A 200 × 100 mm steel tube, wall 5 mm, corner radius 10 mm, lies on a pedestal. Two of these parts go between them, one along each edge, and let the tube be screwed down and put back in the same place.

Lengths run along the tube from the pedestal's centre. The pedestal's top plate reaches from −1,065 to 180 mm. Its M12 screws come up from below at 100, −100, −560 and −1,020, in lines 65 mm either side of the tube's middle, and stand 12 mm proud. On one line, 10 mm dowels at 60 and −880 also stand 12 mm proud.

Sideways tipping of the robot can put 4 kN of lift on a single screw. The seating must be flat after all joining is done. We need 800 a year, two per robot, interchangeable.

A 5 mm tube wall is too thin for M12, and a tube isn't flat over 1.2 m. So each pad is a strip of S235, 1,245 mm long, sawn from 70 × 15 mm bright flat and welded under the tube. It is then faced to 13 mm, drilled, tapped and reamed, so weld distortion is cut away.

At 13 mm the strip takes the 12 mm of screw and dowel with 1 mm to spare. The tap needs about three pitches, 5 mm, beyond the screw's tip, so the holes must be drilled on through the tube's 5 mm wall, which is still drawn closed there. Twelve millimetres of M12 thread under 4 kN sees about 12 MPa in shear. The outer edge lies level with the tube's side, where the rounded corner leaves a groove for the weld.

One dowel hole is 10.05 mm and locates. The other is 10.3 mm and only sets the angle, so an error in pitch can't jam it. Both pads have both holes, which keeps them one part.

CAD program (FreeCAD, mm):

```python
"""Beam pad, as faced. y runs along the tube from the pedestal's centre; x = 0 is the line of screws, 65 mm from the tube's middle; z = 0 is half the thickness."""

import FreeCAD as App
import Part
from FreeCAD import Vector

LEG = 180
NOSE_Y = -1065
BEAM_BOLTS = (100, -100, -560, -1020)
BEAM_DOWEL_YS = (60, -880)
DOWEL_HOLES = (10.05, 10.3)  # in the pad: the first locates the tube, the second only sets its angle
PAD_W, PAD_T = 70, 13


def hole(y, across):
    return Part.makeCylinder(across / 2, PAD_T, Vector(0, y, -PAD_T / 2))


pad = Part.makeBox(PAD_W, LEG - NOSE_Y, PAD_T, Vector(-PAD_W / 2, NOSE_Y, -PAD_T / 2))
holes = [hole(y, 12) for y in BEAM_BOLTS]
for y, across in zip(BEAM_DOWEL_YS, DOWEL_HOLES):
    holes.append(hole(y, across))

result = pad.cut(holes)
Part.show(result)
```
